At the tip of one fork arm of a camera gimbal sits the tilt motor. Your part holds it and joins it to the arm. One a year.

Datum: the tilt axis and the face toward the camera. The motor is 70 mm across and 30 mm long, its turning end flush with that face; its fixed end has four M3 threads on a 36 mm circle. The arm is a 25 mm tube, square to the axis and 17 mm behind the face. Its end may come as near as 43 mm to the axis.

A sliding clamp on the tube offers a flat face 70 mm from the axis, 34 × 48 mm, with two M3 screws 18 mm above the tube's axis and 16 mm apart, reaching 6 mm in. Two motor leads and a 2 mm sensor lead arrive through the tube; the last goes to the motor's hollow shaft from behind.

Loads: 60 N from the camera in a hard landing, 3 N m from the motor.

The shape is a drum with a neck, with cable ways inside. For one piece, printing makes all of that at once, and the loads allow PETG: 60 N at 70 mm is 4.2 N m, and the motor's 3 N m can add to it; 7.2 N m makes about 0.6 MPa in the neck.

The drum is 90 mm across and 34 mm deep. A 73 mm bay, 30 mm deep, clears the motor's bell by 1.5 mm or more and leaves a 4 mm floor for its screws. The neck is 48 × 34 mm like the clamp's face, blended into the drum with R15. The tube enters a 25.4 mm bore that ends 43 mm from the axis, 6.5 mm short of the bay.

An 8 mm way leads the motor's leads from the tube into the bay. A 4 mm wide groove in the floor takes the sensor lead behind the motor to its shaft. Two 4 mm holes take threaded inserts. It prints lying on its outer face with the bay open upward; the crosswise tube bore and cable way have pointed roofs and need no support.

The model, in CadQuery:

```python
"""Tilt housing."""

import cadquery as cq

TUBE_D = 25
PASS_PLAY = 0.4
LEAD_IN = 0.5
M3_CLEAR = 3.4
GIMBAL_D = 70
GIMBAL_H = 30
GIMBAL_PCD = 36
HOUSING_D = 90
HOUSING_W = 34
NECK_Y = 70
PRONG_HALF = 24
PRONG_SCREW_X = 8
PRONG_SCREW_Z = 18
PRONG_END = 48
PRONG_TRIM = 5


def teardrop(z, d, depth):
    """A hole that lies in the printer, with a roof that needs no support."""
    r = d / 2
    return (
        cq.Workplane("XZ", origin=(0, NECK_Y, z))
        .circle(r)
        .extrude(depth)
        .polyline([(-0.7 * r, 0.7 * r), (-0.3 * r, 1.1 * r), (0.3 * r, 1.1 * r), (0.7 * r, 0.7 * r)])
        .close()
        .extrude(depth)
    )


def fork_housing():
    """The drum at a prong's tip: z is the tilt axis, its outer face is z = 0, its neck lies toward y."""
    neck = cq.Workplane("XY").box(2 * PRONG_HALF, NECK_Y, HOUSING_W, centered=(True, False, False))
    return (
        cq.Workplane("XY")
        .circle(HOUSING_D / 2)
        .extrude(HOUSING_W)
        .union(neck)
        .edges("|Z")
        .filter(lambda e: 20 < e.Center().y < NECK_Y - 1)
        .fillet(15)
        .cut(teardrop(HOUSING_W / 2, TUBE_D + PASS_PLAY, NECK_Y - PRONG_END + PRONG_TRIM))
    )


def insert_holes(up):
    return (
        cq.Workplane("XZ", origin=(up * PRONG_SCREW_Z, NECK_Y, HOUSING_W / 2))
        .pushPoints([(0, -PRONG_SCREW_X), (0, PRONG_SCREW_X)])
        .circle(4 / 2)
        .extrude(8)
    )


piece = (
    fork_housing()
    .faces(">Z")
    .workplane(origin=(0, 0, 0))
    .circle((GIMBAL_D + 3) / 2)
    .cutBlind(-GIMBAL_H)
    .edges(cq.selectors.NearestToPointSelector((0, 0, HOUSING_W)))
    .chamfer(LEAD_IN)
)
piece = piece.cut(teardrop(9, 8, NECK_Y - GIMBAL_D / 2))  # cable way
piece = piece.cut(
    cq.Workplane("XY", origin=(0, -2, 1.4)).box(4, PRONG_END + 2, 8, centered=(True, False, False))
)  # behind the motor to its hollow shaft
piece = piece.cut(
    cq.Workplane("XY").polarArray(GIMBAL_PCD / 2, 45, 360, 4).circle(M3_CLEAR / 2).extrude(HOUSING_W)
)
piece = piece.cut(insert_holes(1))

result = piece
```
